A small air gripper has an opening in its top, between the two jaws, through which its drive wedge is fitted. It needs a lid that comes off for service and keeps chips out.

Measure from the middle of the housing's top face, x along the jaws, in mm. The lid must lie flush, and the housing will be recessed to suit its outline. Under it, jaw steps slide 1.7 below the top, and the wedge rises to 1.9 below. The jaws' finger pads come in to x ±9.2 when closed. When open, the steps' inner ends stand at x ±8, and the lid must still overlap them.

The opening is 6.7 wide, with a 9 mm round hole in the middle. From 5 below the top it widens to y ±6. The housing is 28 wide, and grooves for switch leads start 2.5 below the top, beyond y ±10.5. It sees oil mist, fingers and dropped tools, but no working load. 1,500 a year.

Thickness is the tight dimension: the lid lies flush, and the jaw steps pass 1.7 mm down. Stainless 304 sheet of 1.52 mm leaves 0.18 mm over them, resists oil and handling, and needs no paint.

The length is 17.6 mm. Each end then lies at 8.8 mm, 0.8 mm over the open jaw's step and 0.4 mm short of the closed jaw's pad. The width, 22.6 mm, makes room for screws beside the slot.

Two countersunk M2.5 screws on a diagonal, at ±(5.5, 8), are enough without a working load. At y 8 their threads stay 0.75 mm clear of the widened slot below. The countersinks are 5.2 mm wide and 1.15 mm deep, so 0.37 mm of straight hole remains.

The blank is laser-cut. Its outline, with R3 corners, is then milled in the same set-up as the countersinks, so that edge and holes agree with the recess.

The part in build123d (millimetres):

```python
"""Cover. z is from its underside; the housing's top face is at z = 1.52."""

from build123d import *

CLEAR = {2.5: 2.9, 3: 3.4, 4: 4.3}  # ISO 273 clearance holes
SCREW_M = 2.5  # cover screws
COVER_L = 17.6
COVER_W = 22.6
COVER_R = 3
COVER_T = 1.52  # 0.060 inch sheet
COVER_SCREW_X, COVER_SCREW_Y, COVER_SINK_D = 11, 16, 5.2


def pair(pitch, v=0):
    return [(-pitch / 2, v), (pitch / 2, v)]


def four(pitch_x, pitch_y):
    return pair(pitch_x, -pitch_y / 2) + pair(pitch_x, pitch_y / 2)[::-1]


COVER_SCREWS = four(COVER_SCREW_X, COVER_SCREW_Y)[::2]

with BuildPart() as cover:
    with BuildSketch():
        RectangleRounded(COVER_L, COVER_W, COVER_R)
    extrude(amount=COVER_T)
    with Locations(Plane.XY.offset(COVER_T)), Locations(COVER_SCREWS):
        CounterSinkHole(CLEAR[SCREW_M] / 2, COVER_SINK_D / 2, counter_sink_angle=90)

result = cover.part
```
